A sheet-metal casing hides the lift gearbox of a crane. Fitters need to reach the oil plugs and a grease nipple through its side wall a few times a year, and your part closes that opening.

The wall is flat, 2 mm thick, 250 mm wide and 275 mm high. Taking the middle of the opening as datum, which lies 155 mm above the wall's lower edge: the opening is 150 mm wide and 120 mm high with 15 mm corner radii. M5 nuts sit in the wall at 85 mm to either side and 70 mm above and below.

Nothing presses on it; it keeps out coolant mist and fingers. The casing holds no oil. 120 a year.

Only a few openings a year are expected, so a hinge or latch would be wasted. A flat plate on the wall's four M5 nuts does the job.

It is 190 × 160 mm, which laps the opening by 20 mm on every side. That keeps splashes out without a seal, and puts the screw holes 10 mm from the plate's edges. The holes are 5.5 mm, so the plate goes on without a struggle when the nuts are slightly out of place. The corners are rounded to 8 mm for the fitter's hands.

I use 2 mm DC01, the same thickness as the wall. It stays flat between screws 170 and 140 mm apart with no folded edge, so laser cutting and paint are the only work.

The model, in CadQuery:

```python
"""Hatch."""

import cadquery as cq

CASE_T = 2
HATCH = (150, 120)
HATCH_LAND = 20

HATCH_AT = [(x * (HATCH[0] + HATCH_LAND) / 2, y * (HATCH[1] + HATCH_LAND) / 2) for x in (-1, 1) for y in (-1, 1)]

result = (
    cq.Workplane("XY")
    .box(*[size + 2 * HATCH_LAND for size in HATCH], CASE_T, centered=(True, True, False))
    .edges("|Z")
    .fillet(8)
    .cut(cq.Workplane("XY").pushPoints(HATCH_AT).circle(2.75).extrude(CASE_T))
)
```
